One jaw of a robot claw turns on a small ball bearing, which must sit at a set height above the frame plate so that the jaw's gear teeth meet their partner. This part holds the bearing at that height.

- An M4 stud stands upright in the plate.
- The bearing's lower face lies 2.8 mm above the plate.
- Bearing: bore 4 mm, inner ring 5.4 mm outside. Its shield starts at 5.6 mm, and its turning flange is 10.3 mm across and flush with the lower face.
- A lock nut above clamps the inner ring down at 1 N m.
- Only the inner ring may be touched.
- At servo stall the bearing is pushed sideways with 160 N, 2 mm above its lower face.
- Indoor use, no lubrication; 2,000 a year.

The height has to be true and the faces square, so I turn the post from C360 brass bar and face its foot to length.

The upper end is a nose of 5.3 mm, just under the inner ring's 5.4 mm, so it can't touch the shield. It is 0.6 mm high, which is the gap left under the turning flange. Below it the body widens to 8 mm and makes up the other 2.2 mm.

The lock nut's insert uses up torque of its own, up to 0.9 N m on a new M4 nut. So the 1 N m must come on top of the torque at which the nut runs down; with 1 N m in all, as little as 0.1 / (0.2 × 0.004) = 125 N could be left, and the stack could rock. At 1 N m above the running torque the nut pulls with about 1 / (0.2 × 0.004) = 1,250 N. On the nose's ring of 8.9 mm² that is 141 MPa, within what half-hard brass bar takes. The wide foot keeps the stack from rocking: 160 N acting 4.8 mm up makes 0.77 N m, against 1,250 N × 4 mm = 5 N m.

The bore is 4.1 mm for the M4 stud, with a 0.3 mm lead-in at the foot.

The model, in FreeCAD:

```python
"""Pivot post. Lifts the jaw's bearing to its height above the plate. The lock nut clamps the inner ring on it, and never the jaw.

z = 0 is the shoulder below the nose; the foot stands on the plate at z = -2.2.
"""

import FreeCAD as App
import Part
from FreeCAD import Vector

SHEET = 1.9  # the stock gauge for 2 mm sheet
HEAD_H = 2.4
M4_CLEAR = 4.1
SERVO_STANDOFF = 10
BEARING_FLANGE_T = 1
BRACKET_H = 57
LEAD_IN = 0.3
POST_D, POST_NOSE_D, POST_NOSE = 8, 5.3, 0.6  # the nose bears on the inner ring only
SERVO_UP = 10
EAR_T = 2.5
COLLAR_H = 2.4
SPLINE_H = 3.8
SPLINE_TOP = SERVO_UP + COLLAR_H + SPLINE_H
SLEEVE_FLANGE = 0.5
HORN_WEB = 2.5
Z_LOW = HEAD_H  # heights from here on are in the whole claw, not in this part: underside of the jaws' bottom fingers
Z_TOP = Z_LOW + SHEET + BRACKET_H  # underside of the top fingers
Z_EARS = Z_TOP - HORN_WEB - SPLINE_TOP
Z_STANDOFF = Z_EARS + EAR_T + SLEEVE_FLANGE
Z_TOP_PLATE = Z_STANDOFF + SERVO_STANDOFF
Z_DECK = Z_TOP_PLATE + SHEET
Z_BEARING = Z_TOP - BEARING_FLANGE_T
POST_H = Z_BEARING - Z_DECK

z_foot = POST_NOSE - POST_H

post = Part.makeCylinder(POST_D / 2, -z_foot, Vector(0, 0, z_foot))
post = post.fuse(Part.makeCylinder(POST_NOSE_D / 2, POST_NOSE))
post = post.cut(Part.makeCylinder(M4_CLEAR / 2, POST_H + 2, Vector(0, 0, z_foot - 1))).removeSplitter()

# lead-in at the foot of the bore
foot_edges = [e for e in post.Edges if abs(e.CenterOfMass.z - z_foot) < 1e-4]
bore_edge = min(foot_edges, key=lambda e: e.Length)
post = post.Solids[0].makeChamfer(LEAD_IN, [bore_edge])

result = post
Part.show(result)
```
